Signal lights wrap both front corners of a delivery robot. Each needs a translucent cover that spreads the light of an LED strip and closes a notch in the 3 mm plastic shell.

Datum: nose face, robot centre line, notch floor.
- Shell, outside: flat nose out to 127 mm from the centre line, then R100 about a point 97.5 mm behind the nose and 105 mm off centre. Walls are upright.
- The notch starts 100 mm off centre and ends on the side, 39 mm behind the nose. Its lower corners are R3.2.
- It is open above; a black panel lies behind the shell from height 10 mm.
- The LED strip, 7 mm high and 2.5 mm thick, is glued to the cover's back.
- The cover itself is glued to the shell, in the notch.
- Outside flush with the shell; knocks and wet wiping.
- Left and right are mirror images. 800 covers a year in all.

The shape is a curved bar with a crease, cut square to the nose at one end and square to the side at the other. Sintering it from PA12 powder needs no mould, which suits 800 small pieces a year. The pale nylon also scatters the light, so single LEDs do not show as dots. As sintered, though, it is rough and slightly porous, and wet wiping does not get the dirt out. The covers are therefore vapour-smoothed after sintering, which closes their skin. The light is scattered inside the nylon, so the smooth skin does not bring the dots back.

The bar is 5 mm thick, 2 mm more than the shell. Its outside follows the shell flush, and its back stands clear of the shell's inner face, where the LED strip can be glued on.

It is 9.5 mm high, which covers the 7 mm strip and stays 0.5 mm below the black panel. Each end has a gap of 0.3 mm for the spread of print and notch. The corners are R3.2 both above and below, so the same piece turned over fits the other side.

The model, in build123d:

```python
"""Corner lens, drawn in place on the robot's left: x is forward, y left, z up from the floor.

The nose face is at x = 255, the centre line at y = 0 and the notch floor at z = 206. The skirt is the shell that has the notch.
"""

import math
from build123d import *

NOSE = 255
CORNER_HALF = 205
BASE_HALF = 230
CORNERS = {1: (157.5, 100), -1: (175, 80)}  # front and rear: x of the centre, radius
SKIRT_Z = 33
SHOULDER_Z = (265, 305)
SKIRT_DRAFT = 1.1  # each skirt narrows from the side seam
SLOT_Z = (215.5, 260.5)
ROUTED_R = 3.2
LENS_X, LENS_Y, LENS_Z, LENS_DEPTH = 216, 100, 206, 5


def across(x):
    """The plane square to the travel at x; its axes are y and z."""
    return Plane.YZ.offset(x)


def end_edges(way, half, inset, draft=0):
    """The front or rear half of the plan: a crowned side, a corner and a flat end, mirrored about the centre line."""
    x, radius = CORNERS[way]
    y, radius, top, lean = CORNER_HALF - radius, radius - inset, half - inset, math.radians(draft)
    run, rise = x * math.cos(lean) + (top - y) * math.sin(lean), (top - y) * math.cos(lean) - x * math.sin(lean)
    first, last = lean + 2 * math.atan((rise - radius) / run), math.asin(min((NOSE - inset - x) / radius, 1))
    a, b, c = (Vector(way * (x + radius * math.sin(turn)), y + radius * math.cos(turn)) for turn in (first, (first + last) / 2, last))
    left = [Edge.make_tangent_arc((0, top), (way * math.cos(lean), -math.sin(lean)), a), Edge.make_three_point_arc(a, b, c)]
    return [*left, Edge.make_line(c, (c.X, -c.Y)), *(edge.mirror(Plane.XZ) for edge in left[::-1])]


def plan(half, inset, z=0, draft=0):
    """The whole plan of the skin at that half width, inset all round, lying at z."""
    face = Face(Wire(end_edges(1, half, inset, draft) + end_edges(-1, half, inset, draft)))
    return Pos(Z=z) * (face if face.normal_at().Z > 0 else -face)


def prism(half, inset, z0, z1, draft=0):
    return Solid.extrude(plan(half, inset, z0, draft), (0, 0, z1 - z0))


def base_band(outer, inner, z0, z1):
    """What lies between two insets of the skirt, below its shoulder."""
    return prism(BASE_HALF, outer, z0, z1, SKIRT_DRAFT).cut(prism(BASE_HALF, inner, z0 - 1, z1 + 1, SKIRT_DRAFT))


def lens_room(side, gap, height):
    """The notch of a corner light: it ends square to the nose at one end, and square to the side at the other."""
    with BuildPart() as room:
        with BuildSketch(across(LENS_X - 10)), Locations((side * (LENS_Y + gap + 60), LENS_Z + height / 2)):
            RectangleRounded(120, height, ROUTED_R)
        extrude(amount=60)
        with BuildSketch(Plane.XZ), Locations((LENS_X + gap + 30, LENS_Z + height / 2)):
            RectangleRounded(60, height, ROUTED_R)
        extrude(amount=NOSE, both=True, mode=Mode.INTERSECT)
    return room.part


# sintered from PA12, then vapour-smoothed all over: a closed skin wipes clean
with BuildPart() as lens:
    add(lens_room(1, 0.3, SLOT_Z[0] - LENS_Z))
    add(base_band(0, LENS_DEPTH, SKIRT_Z, SHOULDER_Z[0]), mode=Mode.INTERSECT)

result = lens.part
```
